Two glass elements in a telephoto lens must stand a fixed distance apart in their barrel. This part sets that air space.

The datum is the centre of the smaller element's front face; distances run forward along the axis.

- Smaller element: 62 mm diameter, front face convex with a 149.3 mm radius.
- Larger element: 72 mm diameter. The centre of its hollow rear face must lie at 15.5 mm. A flat rim at 11.75 mm surrounds the hollow, from 33 to 36 mm radius.
- Barrel bore: 72.06 mm diameter from 2.1 mm forward, tapering to 62.06 mm at -6.9 mm.
- Leave the light path free: 29 mm radius at the smaller element, 33 mm at the larger.
- A threaded ring clamps the whole stack lightly. Contact must be even all round, and stray light kept down.
- 400 a year.

The part touches the smaller element on a circle of 29.5 mm radius, just outside the light path. There the convex face has fallen back by 149.3 - √(149.3² - 29.5²) = 2.94 mm. The flat rim is at 11.75 mm, so the spacer is 14.69 mm long, and that length sets the air space.

Its front part is a cylinder 72 mm across with a 2 mm wall. It fits the barrel with 0.03 mm round it and bears on the rim from 34 to 36 mm radius. The guided length of 8.6 mm keeps it square. Behind that a cone, about 1.5 to 1.8 mm thick, leads down to the smaller glass and stays inside the barrel's taper.

It is turned from aluminium 6061-T6, with both contact faces square to the outside so that the elements are not tilted. Black anodising cuts reflections.

The model, in CadQuery:

```python
"""Cone spacer.

z runs forward along the axis; the datum, the centre of the smaller element's front face, lies at z = 51.9.
"""

from math import copysign, sqrt
import cadquery as cq

GLASS = ((39, 88, 86.9, 76.8, 266.4, 36), (36, 76.2, 70.7, 67.4, 146.9, 33), (31, 51.9, 149.3, 48.4, 45.6, 27),
         (27, -0.4, -56, -4.4, -108.8, 24.5), (27, -9.6, -297.8, -16.1, -66.6, 25.5))
GLASS_R = [g[0] for g in GLASS]
LAND = 1.5


def glass_z(i, rear, r):
    """Where a face of element i lies at radius r."""
    vertex, curve = GLASS[i][3:5] if rear else GLASS[i][1:3]
    if (curve > 0) == rear:
        r = min(r, GLASS[i][5])
    return vertex - curve + copysign(sqrt(curve ** 2 - r * r), curve)


def turned(*points):
    """Revolves a half section, given as (r, z)."""
    return cq.Workplane("XZ").polyline(points).close().revolve(360, (0, 0, 0), (0, 1, 0))


r0, r1 = GLASS_R[2] - LAND, GLASS_R[1]
z0, z1 = glass_z(2, False, r0), glass_z(1, True, r1)
spacer = turned((r0, z0), (GLASS_R[2], z0), (r1, 55), (r1, z1), (r1 - 2, z1), (r1 - 2, 55), (r0, z0 + 1))

result = spacer
```
